Each drive wheel of an indoor delivery robot sits on a rocking arm, and an upright post must end the swing of the arm's forked nose and help to prop a 4 mm deck over a 3 mm floor pan. Pan and deck are 181 mm apart, each with a 6.6 mm hole on the post's axis. The fork's slot is 14 mm wide. Measured up from the pan, the level nose spans 27 to 67 mm, and its top edge stands at 85.5 mm at the upper end of its swing. There it must meet a rubber ring of 24 mm outside, 11.7 mm bore and 8 mm height, carried by the post; a second such ring lies round the post on the pan. A sill can push 500 N up along the post. We need 3,000 a year.

The post has to pass a 14 mm fork and yet hold a ring against 500 N, so it gets two diameters. The lower part is 12 mm, which leaves 1 mm on each side of the fork and grips the ring's 11.7 mm bore. The upper part is 20 mm. The step between them is the ring's seat, at 85.5 + 8 = 93.5 mm. Its face of 201 mm² carries the 500 N at 2.5 MPa.

Everything is round about one axis, so I turn it from aluminium 6061 bar. Both ends are tapped M6, 16 mm deep, for screws through pan and deck; round the thread the thin end still has 3 mm of wall. A 60 degree centre at each end leads the screw in, and the outer edges have 0.5 mm chamfers. With the thin end down, the post drops through the fork from above with its upper ring already on.

CAD program (CadQuery, mm):

```python
"""Guide post."""

import math
import cadquery as cq

PAN_T = 3
PAN_Z = 30
SHELF_Z = 100
FLOOR_TOP = PAN_Z + PAN_T
LIDAR_DECK_Z = 214
ROCKER_Y = -78
ROCK = 8
GUIDE_D = 12
GUIDE_TOP_D = 20
CARRIER_YS = (ROCKER_Y - 15, 59)
CARRIER_TOP = SHELF_Z
BUFFER_H = 8
NOSE_RISE = (CARRIER_YS[1] - ROCKER_Y) * math.sin(math.radians(ROCK))  # the carrier's nose swings between two buffers
GUIDE_STEP_Z = round(CARRIER_TOP + NOSE_RISE + BUFFER_H) - 0.5
M6_DEPTH = 16


def turned(profile):
    """A solid of revolution; the profile's points are (radius, z)."""
    return cq.Workplane("XZ").polyline(profile).close().revolve(360, (0, 0, 0), (0, 1, 0))


def end_holes(length):
    """M6 threads in the ends of a bar that stands on z = 0, with their tap drill's run-on and point."""
    hole = turned([(0, 0), (3, 0), (3, M6_DEPTH), (2.5, M6_DEPTH), (2.5, M6_DEPTH + 3), (0, M6_DEPTH + 4.5)])
    return hole.union(hole.mirror("XY").translate((0, 0, length)))


GUIDE_LENGTH, GUIDE_STEP, CENTRE_D = LIDAR_DECK_Z - FLOOR_TOP, GUIDE_STEP_Z - FLOOR_TOP, 6.6

length, step, r, top = GUIDE_LENGTH, GUIDE_STEP, GUIDE_D / 2, GUIDE_TOP_D / 2
centre = turned([(0, 0), (CENTRE_D / 2, 0), (0, CENTRE_D / 2 / math.tan(math.radians(30)))])
post = (
    turned([(0, 0), (r - 0.5, 0), (r, 0.5), (r, step), (top, step), (top, length - 0.5), (top - 0.5, length), (0, length)])
    .cut(end_holes(length))
    .cut(centre)
    .cut(centre.mirror("XY").translate((0, 0, length)))
)

result = post
```
